At the end of each drone arm this part joins the motor to the arm and houses the motor's controller; 80,000 are needed a year, for use in rain. From the point where the rotor's axis crosses the arm's (x outward, z up), a 24 mm carbon tube ends at x = -13 and is gripped from above by a cover with M3 screws at x = -31 and -17, y = ±16.5, while the motor hangs from z = -31 on M3 screws at (±9, ±9), lifts 44 N and twists with 1.4 N m. The controller's underside lies at z = -23, with M2 screws at x = -10.5 and 26, transistors over x = 12.3 to 17.2 and y = ±9.5 whose faces at z = -24.15 must shed their heat, and three motor wires going down at x = 20.5, y = 0 and ±6.4, and a 13 mm wide lamp fills the outer end.

The part is bracket, housing and heat sink at once, which points to aluminium. I die-cast a tub in A380, drill and tap it, and paint it.

The floor is 2.5 mm thick where the motor hangs, and the walls are 1.8 mm, but for their upper part round the outer end, which is 2.2 mm down to z = -17, and the sloping one at the inner end, which runs from 1.4 mm at its top to 2.3 mm at the floor. Two saddles, 14 mm apart, carry the tube in line with the clamp screws. With 44 N at the rotor's axis, the outer saddle takes 44 x 31 / 14 = 97 N. A hole for a 3 mm dowel at x = -24 keeps the tube from turning.

Under the transistors a rib rises from the floor to z = -25.15. That leaves 1 mm for a soft thermal pad, so heat goes straight into the metal and from there to the air. Two posts hold the controller at its height.

Some water will get in or condense, so six notches at the foot of the walls, each 4 mm wide, let it out on both sides. They miss the pocket between the inner end wall and the inner saddle, which shuts the tub from wall to wall: with the notches alone, about 1 ml of water could stand there. So that pocket has a drain too, a 4 mm hole cored from below through the sloping wall at x = -35.2, y = 0. Its edge lies at the saddle's foot, where the pocket is lowest.

The part in CadQuery (millimetres):

```python
"""Motor mount."""

import math
import cadquery as cq

SIDES = (1, -1)
DRAFT = 1
PITCHES = {2: 0.4, 2.5: 0.45, 3: 0.5, 4: 0.7}
CLEAR = {2: 2.4, 2.2: 2.6, 2.5: 2.9, 2.9: 3.4, 3: 3.4}
SEAM = 0.4
PHASE_PADS = [(20.5, y) for y in (-6.4, 0, 6.4)]
WIRE_BUSH = (2.9, 4.5, 5.6)
TUBE_D = 24
TUBE_END = -13
TUBE_PIN = (3, 6)
TIP_PIN_X = -24
TIP_PLAN = [(-40, -15.5, 3), (22, -15.5, 8), (35, -10.5, 4), (35, 10.5, 4), (22, 15.5, 8), (-40, 15.5, 3)]
MOUNT_Z = -31
MOUNT_FLOOR = 2.5
MOUNT_WALL = 1.8
TIP_DRAIN = (4, 1.5)
TIP_DRAINS = (-24, -9, 18)
END_DRAIN_X = -35.2
END_DRAIN = (4, -24.5, -16, 2)  # diameter, start, end and draft of its core pin
CLAMP_X = (-31, -17)
CLAMP_Y = 16.5
CLAMP_THREAD = 9
ESC_THREAD = 5
MOTOR_SCREW = 9  # four M3 on a 25.5 mm circle
ESC_Z = -23
ESC_SCREWS = (-10.5, 26)
COOL_RIB = (12.3, -9.5, 17.2, 9.5)
RIB_GAP = 2.15
LAMP_W, LAMP_Z = 13, (-19, 15)
SEAM_DIP = (5, 17, -17)


def tan(degrees):
    return math.tan(math.radians(degrees))


def four(x, y):
    return [(i * x, j * y) for i in SIDES for j in SIDES]


def post(diameter, start, end, angle):
    """A round boss or core pin from start to end, narrowing by the draft angle."""
    length = abs(end - start)
    way = cq.Vector(0, 0, math.copysign(1, end - start))
    return cq.Solid.makeCone(diameter / 2, diameter / 2 - length * tan(angle), length, cq.Vector(0, 0, start), way)


def spun(points):
    """A round piece from its half section (radius, z)."""
    return cq.Workplane("XZ").polyline(points).close().revolve(360, (0, 0, 0), (0, 1, 0))


def tapped(size, depth):
    """A blind thread down from z = 0, with its core hole three pitches deeper."""
    core, floor = (size - PITCHES[size]) / 2, -depth - 3 * PITCHES[size]
    return spun([(0, 1), (size / 2, 1), (size / 2, -depth), (core, -depth), (core, floor), (0, floor - core / tan(59))])


def blind(diameter, depth):
    """A hole down from z = 0 that ends in the drill's point."""
    r = diameter / 2
    return spun([(0, 1), (r, 1), (r, -depth), (0, -depth - r / tan(59))])


PIN_FIT = TUBE_PIN[0] - 0.02
CLAMP_SCREWS = [(x, side * CLAMP_Y) for x in CLAMP_X for side in SIDES]
TIP_END, TIP_START, TIP_PIN_DEPTH = TIP_PLAN[2][0], TIP_PLAN[0][0], 4.5


def tip_outline():
    """The rounded outline through the corners of the plan."""
    face = cq.Face.makeFromWires(cq.Wire.makePolygon([cq.Vector(x, y, 0) for x, y, _ in TIP_PLAN], close=True))
    for x, y, radius in TIP_PLAN:
        corner = min(face.Vertices(), key=lambda v: (v.Center() - cq.Vector(x, y, 0)).Length)
        face = face.fillet2D(radius, [corner])
    return face.outerWire()


def tip_block(inset, end):
    """The plan, moved inward and extruded down from z = 0 with its draft."""
    wire = tip_outline()
    if inset:
        wire = wire.offset2D(-inset)[0]
    return cq.Workplane("XY").add(wire).toPending().extrude(end, taper=2)


def mount_tub(wall=0):
    """The motor mount's outside; with a wall, the room in it."""
    floor = MOUNT_Z + (MOUNT_FLOOR if wall else 0)
    side_view = [(TIP_START - 1, 1), (TIP_START - 1, -15 + wall), (TIP_START + 13 + wall / 2, floor), (TIP_END + 1, floor), (TIP_END + 1, 1)]
    return tip_block(wall, floor).intersect(cq.Workplane("XZ").polyline(side_view).close().extrude(30, both=True))


def seam_band():
    start, end, foot = SEAM_DIP
    side_view = (
        cq.Workplane("XZ")
        .polyline([(start, 0), (TIP_END + 1, 0), (TIP_END + 1, foot), (end, foot)])
        .close()
        .extrude(30, both=True)
        .edges("|Y").edges("<Z").edges("<X")
        .fillet(4)
    )
    return tip_block(-SEAM, foot - 1).intersect(side_view)


def saddle(x):
    foot = 1.5 - MOUNT_Z * tan(2)
    return (
        cq.Workplane("XZ")
        .polyline([(x - 1.5, 0), (x + 1.5, 0), (x + foot, MOUNT_Z), (x - foot, MOUNT_Z)])
        .close()
        .extrude(20, both=True)
        .intersect(mount_tub(MOUNT_WALL / 2))
    )


def cool_rib():
    x0, y0, x1, y1 = COOL_RIB
    top = ESC_Z - RIB_GAP
    return (
        cq.Workplane("XY", origin=((x0 + x1) / 2, (y0 + y1) / 2, top))
        .placeSketch(cq.Sketch().rect(x1 - x0, y1 - y0).vertices().fillet(1))
        .extrude(MOUNT_Z + MOUNT_FLOOR - top, taper=-3)
    )


def tube_seat():
    return cq.Workplane("YZ", origin=(TIP_START - 1, 0, 0)).circle(TUBE_D / 2).extrude(TUBE_END - TIP_START + 1)


def lamp_notch(end):
    return cq.Workplane("XY", origin=(TIP_END, 0, 0)).rect(14, LAMP_W + 0.9).extrude(end, taper=DRAFT)


def floor_holes():
    """For the phase wires and the motor's screws."""
    return [
        post(d, MOUNT_Z, MOUNT_Z + MOUNT_FLOOR, -3).translate(cq.Vector(x, y, 0))
        for d, places in ((WIRE_BUSH[1] + 0.05, PHASE_PADS), (CLEAR[3], four(MOTOR_SCREW, MOTOR_SCREW)))
        for x, y in places
    ]


def tip_drains():
    """Notches through the foot of the wall, cored from below."""
    (width, height), wall = TIP_DRAIN, TIP_PLAN[-1][1] + MOUNT_Z * tan(2) - MOUNT_WALL
    inner, outer = wall - 0.8, 20
    return (
        cq.Workplane("XY", origin=(0, 0, MOUNT_Z))
        .pushPoints([(x, side * (inner + outer) / 2) for x in TIP_DRAINS for side in SIDES])
        .placeSketch(cq.Sketch().rect(width, outer - inner).vertices().fillet(0.6))
        .extrude(MOUNT_FLOOR + height, taper=3)
    )


def mount_casting():
    """The motor mount before it is drilled."""
    floor = MOUNT_Z + MOUNT_FLOOR
    mount = mount_tub().union(seam_band()).cut(mount_tub(MOUNT_WALL))
    for x in CLAMP_X:  # saddles for the tube
        mount = mount.union(saddle(x))
    for x, y in CLAMP_SCREWS:
        mount = mount.union(spun([(0, 0), (3.4, 0), (3.05, -13), (1.5, -15), (0, -15)]).translate((x, y, 0)))
    for x in ESC_SCREWS:
        mount = mount.union(cq.Workplane(obj=post(5.2, floor, ESC_Z, 3)).translate((x, 0, 0)))
    mount = mount.union(cool_rib())
    mount = mount.union(cq.Workplane(obj=post(5.6, 1 - TUBE_D / 2, floor, -2)).translate((TIP_PIN_X, 0, 0)))
    mount = mount.cut(tube_seat()).cut(lamp_notch(LAMP_Z[0]))
    for hole in floor_holes():
        mount = mount.cut(cq.Workplane(obj=hole))
    mount = mount.cut(tip_drains())
    # drains the pocket between the inner end wall and the inner saddle
    return mount.cut(cq.Workplane(obj=post(*END_DRAIN)).translate((END_DRAIN_X, 0, 0)))


mount = mount_casting()
for x, y in CLAMP_SCREWS:
    mount = mount.cut(tapped(3, CLAMP_THREAD).translate((x, y, 0)))
for x in ESC_SCREWS:
    mount = mount.cut(tapped(2, ESC_THREAD).translate((x, 0, ESC_Z)))
mount = mount.cut(blind(PIN_FIT, TIP_PIN_DEPTH).translate((TIP_PIN_X, 0, -TUBE_D / 2)))

result = mount
```
